On our foam-spraying crawler, a camera pod sinks 30 mm into a well. Foam crumbs stick to its walls and would jam it. We want a replaceable edge on top of the well that scrapes them off.

Datum: the pod's front face, on its centreline. The front face is 60 mm wide; from there the corners slope back 5 mm to the full width of 84 mm. The sides run straight to the rear. A bulkhead stands 100 mm back and closes the well there, so no edge is needed behind. The well's walls are 2.5 mm thick and stand 0.8 mm off the pod. Posts on the well take 2.9 mm tapping screws, 3 and 54 mm back, 48 mm to each side.

Loads are light: scraping only. Make 20 a year, plus spares.

To scrape, the edge must stand closer to the pod than the well does, yet not rub on the pod. I set the gap at 0.5 mm, against the well's 0.8 mm. Crumbs thicker than that are pushed off before they can wedge below.

The rim is a flat U, 2 mm thick and open toward the bulkhead. Its inner edge follows the pod's front and sloped corners; its outer edge is flush with the well's walls, so the sides are 2.8 mm wide. That is too narrow for a screw, so four round-ended tabs, 7 mm wide, reach out to the posts, each with a 3.4 mm hole.

It is printed flat in PETG, without supports. A worn rim is then cheap to replace: four screws, and the well stays in place.

The model, in CadQuery:

```python
"""Well rim. It scrapes crumbs of foam off the sinking pod.

The origin is on the centreline, 34 mm behind the pod's front face and at floor level. x points to the rear, z up.
"""

import cadquery as cq

SIDES = (-1, 1)
CLEARANCE = {2: 2.4, 2.2: 2.5, 2.9: 3.4, 3: 3.4, 4: 4.5, 5: 5.5}

WALL = 2.5
GAP = 0.3
BULKHEADS, BULKHEAD_T = (70, 176), 8
BAY_FRONT = BULKHEADS[0] - BULKHEAD_T / 2
SEAL_T = 2
POD_HALF = 42
HOOD_HALF = 30
POD_FRONT = -34
WELL_TOP = 138
WELL_GAP = 0.8
WELL_RIM = 2
WELL_SCREWS = [(x, s * (POD_HALF + 6)) for x in (-31, 20) for s in SIDES]


def both_ways(half):
    """An outline from one half, mirrored in its second coordinate."""
    return half + [(x, -y) for x, y in reversed(half)]


def well_line(more):
    return both_ways([(POD_FRONT - more, HOOD_HALF + 0.2 * more), (POD_FRONT + 5 - 0.67 * more, POD_HALF + more), (BAY_FRONT - SEAL_T - GAP, POD_HALF + more)])


rim = (
    cq.Workplane("XY", origin=(0, 0, WELL_TOP - WELL_RIM))
    .polyline(well_line(WELL_GAP + WALL)).close()
    .extrude(WELL_RIM)
    # screw lugs, with round ends at y and 0.8 y
    .pushPoints([(x, y * 0.9) for x, y in WELL_SCREWS])
    .slot2D(0.2 * (POD_HALF + 6) + 7, 7, 90)
    .extrude(WELL_RIM)
    # opening for the pod
    .polyline(well_line(0.5)).close()
    .cutBlind(WELL_RIM)
    # screw holes
    .pushPoints(WELL_SCREWS)
    .circle(CLEARANCE[2.9] / 2)
    .cutBlind(WELL_RIM)
)

result = rim
```
